- Holds a bearing's outer ring in its pocket in a pump's end plate.
- Pocket: 80 mm bore. The stack in it (outer ring, in half the pockets also a spacer of 72 mm bore, then a thin shim of 70 x 80 mm) nominally ends flush with the plate's face. The shim's thickness is chosen so that the stack stands just proud and the outer ring is gripped.
- The plate has a round boss about 100 mm across, with four local ears for M8 threads on a 100 mm circle at 45° to the vertical.
- The neighbouring bearing's axis is 152.4 mm away and needs the same part.
- A shaft with parts up to 58 mm across turns in the middle.
- Oil arrives at the outer face and must enter a gutter in the plate directly above the bearing, 40 to 45 mm from the axis. It leaves through the bearing, whose rings are open up to 66 mm.
- Axial load 300 N either way; oil to 90 °C.
- 1,600 a year.

This is a clamp ring that must also let oil through. I turn it from C45 tube, 118 mm outside, 72 mm bore and 8 mm thick. The ring overlaps the 80 mm pocket by 4 mm all round yet stays wider than the bearing's 66 mm opening, so oil can run out. Two rings at 152.4 mm centres stay 34 mm apart.

Four 9 mm holes on the 100 mm circle take M8 screws. At 300 N that is 75 N a screw, so the grip on the shim, not the load, decides them.

Oil goes in through a 10 mm hole centred 45.5 mm from the axis, which overlaps the gutter from 40.5 to 45 mm. I drill four such holes, midway between the screws. However the ring is turned at assembly, one of them is at the top, and it can't be fitted wrongly.

The part in CadQuery (millimetres):

```python
"""Bearing retainer."""

import cadquery as cq

LEAD_IN = 1
DIAGONALS = (4, 45)  # a square of screws: their number, and the angle of the first
CLEAR = {5: 5.5, 6: 6.6, 8: 9, 10: 11}
RETAINER_OD = 118
RETAINER_BORE = 72
RETAINER_T = 8
RETAINER_CIRCLE = 100
RETAINER_THREAD = 8
OIL_HOLE_D, OIL_HOLE_CIRCLE = 10, 91


def ring(bore, outside, length, edge=0):
    part = cq.Workplane("XY").circle(outside / 2).circle(bore / 2).extrude(length)
    if edge:
        part = part.edges("%CIRCLE").chamfer(edge)
    return part


def make_bearing_retainer():
    count, start = DIAGONALS
    return (
        ring(RETAINER_BORE, RETAINER_OD, RETAINER_T, LEAD_IN / 2)
        .faces(">Z")
        .workplane()
        .polarArray(RETAINER_CIRCLE / 2, start, 360, count)
        .hole(CLEAR[RETAINER_THREAD])
        # whichever way it is fitted, one hole meets the oil way
        .faces(">Z")
        .workplane()
        .polarArray(OIL_HOLE_CIRCLE / 2, 0, 360, count)
        .hole(OIL_HOLE_D)
    )


result = make_bearing_retainer()
```
